Up to three padlocks with 6 mm shackles must be able to bar the crank of a breaker's racking drive. Pulled 12 mm forward by hand, this part offers them their places and swings a barring lever across the crank's hole.

Distances are from the axis of a fixed 12 mm post, which crosses the part's path at mid-height:
- The column's front face is 60 mm ahead. A finger pocket there, 32 mm wide, has its floor 54 mm ahead; the floor is 2.5 mm thick, with an upright slot of 5.4 × 32.4 mm.
- The lever's 4 mm pin stands 36 mm behind. It moves along with the part and rises 0.3 mm in mid-stroke.
- A small return spring, 23 mm between its 3 mm pins, is anchored 72 mm behind.

Somebody may push with 150 N against a fitted padlock. Indoor use; 3,000 a year.

Everything this slide does lies in one plane, so it is a single laser-cut plate of S235, 5 mm thick to run in the 5.4 mm slot, and blackened. The padlock holes are drilled and the spring pin's seat is reamed.

- **Guiding:** the column's slot steadies the 32 mm wide front. A slot 12.2 mm wide runs on the post, and its two ends stop the slide after exactly 12 mm.
- **Padlock holes:** three of 6.5 mm, 13 mm behind the front edge. Pushed in, they hide behind the pocket's floor; pulled out, they stand 2.75 mm clear in front of it.
- **Strength:** 150 N against a shackle shears two sections of 9.75 × 5 mm, at 1.5 MPa. Strength does not set the thickness.
- **Lever slot:** 4.2 mm wide and upright, so the pin can rise on its arc.
- **Front edge:** it stands 7 mm out of the pocket's floor, for two fingers to grip.

The model, in CadQuery:

```python
"""Padlock slide. Pulled out, it shows three holes for padlocks and drops the barring lever across the crank hole.

Drawn pushed in: x runs rearward from 30 mm ahead of the post's axis, y runs up from that axis.
"""

import cadquery as cq

P = cq.Vector

PRESS = {3: 2.98, 4: 3.98, 5: 4.98, 6: 5.98, 8: 7.98}  # reamed seats of pressed dowel pins
BAY_POSTS = [P(200, 20), P(200, 240), P(30, 256), P(30, 189)]  # the last guides the padlock slide
POST_D = 12
ROCKER_AT = P(60, 128)
PADLOCK_TRAVEL = 12
PADLOCK_T = 5
SHACKLE_D = 6.5
PADLOCK_PIN = P(ROCKER_AT.x + PADLOCK_TRAVEL / 2, BAY_POSTS[3].y)
PADLOCK_SPRING = (PADLOCK_PIN + P(13, 0), 0)
COLUMN_Y = -30


def slot_length(travel, width):
    """Overall length of a slot whose end centres lie travel apart."""
    return travel + width


post, pin, tail = BAY_POSTS[3].x, PADLOCK_PIN.x, PADLOCK_SPRING[0].x

result = (
    cq.Workplane("XY")
    .polyline([(COLUMN_Y - 1, -16), (5, -16), (12, -11), (tail + 7, -11), (tail + 7, 11), (12, 11), (5, 16), (COLUMN_Y - 1, 16)])
    .close()
    .extrude(PADLOCK_T)
    .edges("|Z")
    .fillet(2.5)
    .copyWorkplane(cq.Workplane("XY", origin=(0, 0, PADLOCK_T)))
    .pushPoints([(tail, 0)])
    .hole(PRESS[3])
    .pushPoints([(post + PADLOCK_TRAVEL / 2, 0)])
    .slot2D(slot_length(PADLOCK_TRAVEL - 0.2, POST_D + 0.2), POST_D + 0.2)
    .cutThruAll()
    .pushPoints([(pin, 0.25)])
    .slot2D(slot_length(2.5, 4.2), 4.2, 90)
    .cutThruAll()
    .pushPoints([(COLUMN_Y + 12, z) for z in (-10, 0, 10)])
    .hole(SHACKLE_D)
)
```
